The gear room in the side of a robot's wrist head needs a removable lid that keeps oil in and water jets out, on 1,500 robots a year. The room's flat rim is outlined by two arcs, radius 71 mm about the datum and radius 61 mm about a point 94 mm along x, joined by their tangents; it has six M5 threads, 12 mm deep, at (−45, ±45), (36, ±58) and (120, ±47), and carries a 1 mm rubber gasket that must be squeezed evenly between them. The shafts inside end 4 mm below the rim, and as the head rides at the tip of a long arm among fixtures, the lid must be light and take knocks.

Nothing inside rises above the rim, so a flat plate does the job: no dome, no mould, just an outline and six holes. I cut it by laser from 5052 aluminium, which does not rust where the paint is chipped.

The screws stand up to 94 mm apart, and the plate has to press the gasket between them. At 5 mm it is about fifteen times as stiff as 2 mm sheet and weighs 0.34 kg; the same plate in steel would weigh 1 kg at the tip of the arm.

The outline stays 1 mm inside the rim, with radii of 70 and 60 mm, so that no edge stands out to catch on a fixture. The holes are 5.5 mm for M5. Tumbling takes off the burr that would cut the gasket, and paint follows.

The model, in CadQuery:

```python
"""Side cover."""

import math
import cadquery as cq

CLEAR = {3: 3.4, 4: 4.5, 5: 5.5, 6: 6.6, 8: 9, 10: 11, 12: 13.5, 16: 17.5}


def polar(r, angle, u=0, v=0):
    return u + r * math.cos(math.radians(angle)), v + r * math.sin(math.radians(angle))


CROSS_CENTRES = 94
COVER_SCREWS = [(x, side * z) for side in (1, -1) for x, z in ((-45, 45), (36, 58), (120, 47))]
CASE_RADII = (71, 61)


def case_outline(grow=0):
    """The side case: two round ends, joined by their tangents."""
    r0, r1 = (r + grow for r in CASE_RADII)
    a = math.degrees(math.acos((r0 - r1) / CROSS_CENTRES))
    return (
        cq.Workplane("XY")
        .moveTo(*polar(r0, a))
        .threePointArc(polar(r0, 180), polar(r0, -a))
        .lineTo(*polar(r1, -a, CROSS_CENTRES))
        .threePointArc(polar(r1, 0, CROSS_CENTRES), polar(r1, a, CROSS_CENTRES))
        .close()
    )


COVER_T = 5

cover = case_outline(-1).extrude(COVER_T)
cover = cover.cut(cq.Workplane("XY").pushPoints(COVER_SCREWS).circle(CLEAR[5] / 2).extrude(COVER_T))

result = cover
```
